- Upright at the front left corner of a baby crib, between its end panel, front and base.
- Datum: heights from the runner's top face; distances forward from the crib's mid-plane.
- Runner at 0 and cap at 830 mm, both centred on 315 mm. They have room for joints 14.5 and 18.5 mm deep.
- End rail, 36 high x 20 mm thick: centre at 252 mm, end face at 295 mm. Its tenon is 24 high x 8 thick x 18 mm long.
- Two front rails, 20 mm thick, butt on the inner face at 318 mm forward, heights 167 and 479 mm. A 6.3 x 50 mm screw pulls up each and needs 30 mm in the rail.
- Base rail, 16 mm thick, butts at 303 mm forward. Its M5 screw sits at 206 or 415 mm.
- Keeper stud, 5 mm thread 15 mm long, in the inner face at 322.5 mm forward, 773.5 mm up. It takes 125 N forward.
- Heated rooms. 6,000 a year.

The rail ends set the width. Base and front rails together cover 295 to 328 mm, so a 40 mm post centred on 315 mm backs both. A thickness of 20 mm leaves the 50 mm screws their 30 mm of bite.

Strength is no issue: the stud's 125 N, between end rail and cap, bends the post by about 6.4 N·m, under 2 MPa.

It is cherry, sawn, tenoned and mortised on the router, drilled in a jig, stained and lacquered. The tenons are 24 x 8 mm, 14 mm long at the foot and 18 mm at the top, each 0.5 mm short of its room so that the shoulders seat first. The end rail gets an 18.5 mm deep mortise with round ends.

Clearance holes are 7 mm for the front rails and 5.5 mm for both base levels. The stud's 3.5 mm pilot is 16 mm deep and leaves 4 mm of wood outside.

Three heights depart from the brief. With the lower base screw at its 206 mm the base's slats reach 224 mm and the sides 788 mm, so the sides would stand 564 mm above the base, 36 mm short of the 600 mm that keeps a child from falling out of a cot. So the holes for the lower front rail and the lower base sit 40 mm below the brief's 167 and 206 mm, at 127 and 166 mm, and the end rail's mortise 40 mm below its 252 mm, at 212 mm. The sides then stand 604 mm above the base, and the 4 mm to spare cover the screws' play in their holes, under 1 mm, and the drilling. The front rail has to go down too, as the base rail would run into it, and the end rail keeps its gap of 10 mm over the base's slats. I ask the designers of the other three posts for the same drop, and those of the slats that rise from the lowered rails for 40 mm more length.

The model, in FreeCAD:

```python
"""Front left post.

The origin is the middle of the foot's shoulder, on the runner's top face and 315 mm forward of the crib's mid-plane.
x runs back toward the mid-plane, and the inner face looks along -y.
FOOT_Z to BASE_LEVELS count from the floor, 95 mm below the runner's top face.
"""

import FreeCAD as App
import Part
from FreeCAD import Vector

THICK = 20
POST_W = 40
POST_R = 4
SLAT_R = 3.5
FIT = 0.1                       # glue line, a side
TENON_W, TENON_T, TENON_L = 24, 8, 18
FOOT_TENON_L = 14               # leaves a web of wood over the castor's socket in the runner
MORTISE_R = SLAT_R + FIT
TENON_SLOT = TENON_W + 2 * SLAT_R   # the round ends lie beyond the square tenon
GLUE_ROOM = 0.5                 # lets the end rail's shoulders seat first
TENON_DEPTH = TENON_L + GLUE_ROOM
POST_Y, SIDE_Y, BASE_Y = 315, 318, 303
FOOT_Z, CAP_Z = 95, 925         # the posts' shoulders
LOW_Z, MID_Z, TOP_Z, END_RAIL_Z = 222, 574, 865, 307
BASE_LEVELS = (517, 268)                    # the sides stand 604 above the low base, over the 600 that a cot needs
BASE_SCREW_DOWN = 7
FRAME_SCREW = dict(d=6.3, length=50, head=15, head_h=2, key=4, clear=7, pilot=4.5)
BASE_SCREW = dict(d=5, length=50, head=9.5, head_h=2.75, key=3, clear=5.5, pilot=5.5)
STUD_Y, STUD_Z = -4.5, 3.5
STUD_IN = 15
STUD_PILOT = 3.5
POST_L = CAP_Z - FOOT_Z

X, Y, Z = Vector(1, 0, 0), Vector(0, 1, 0), Vector(0, 0, 1)


def edges_along(shape, axis):
    return [e for e in shape.Edges if abs(e.tangentAt(e.FirstParameter).dot(axis)) > 0.999]


rail_x, base_x = POST_Y - SIDE_Y, POST_Y - BASE_Y

post = Part.makeBox(POST_W, THICK, POST_L, Vector(-POST_W / 2, -THICK / 2, 0))
post = post.makeFillet(POST_R, edges_along(post, Z))
for z, length in ((-FOOT_TENON_L, FOOT_TENON_L), (POST_L, TENON_L)):
    tenon = Part.makeBox(TENON_W, TENON_T, length, Vector(-TENON_W / 2, -TENON_T / 2, z))
    post = post.fuse(tenon)

# A round-cornered mortise, sunk into the inner edge
mortise_t, mortise_w = TENON_T + 2 * FIT, TENON_SLOT + 2 * FIT
mortise = Part.makeBox(
    TENON_DEPTH, mortise_t, mortise_w,
    Vector(POST_W / 2 - TENON_DEPTH, -mortise_t / 2, END_RAIL_Z - FOOT_Z - mortise_w / 2),
)
mortise = mortise.makeFillet(MORTISE_R, edges_along(mortise, X))

frame_holes = [
    Part.makeCylinder(FRAME_SCREW["clear"] / 2, 2 * THICK, Vector(rail_x, -THICK, z - FOOT_Z), Y)
    for z in (LOW_Z, MID_Z)
]
base_holes = [
    Part.makeCylinder(BASE_SCREW["clear"] / 2, 2 * THICK, Vector(base_x, -THICK, z - BASE_SCREW_DOWN - FOOT_Z), Y)
    for z in BASE_LEVELS
]

# pilot for the keeper stud
stud_pilot = Part.makeCylinder(
    STUD_PILOT / 2, STUD_IN + 1, Vector(rail_x + STUD_Y, -THICK / 2, TOP_Z + STUD_Z - FOOT_Z), Y
)

result = post.cut([mortise, *frame_holes, *base_holes, stud_pilot]).removeSplitter()
Part.show(result)
```
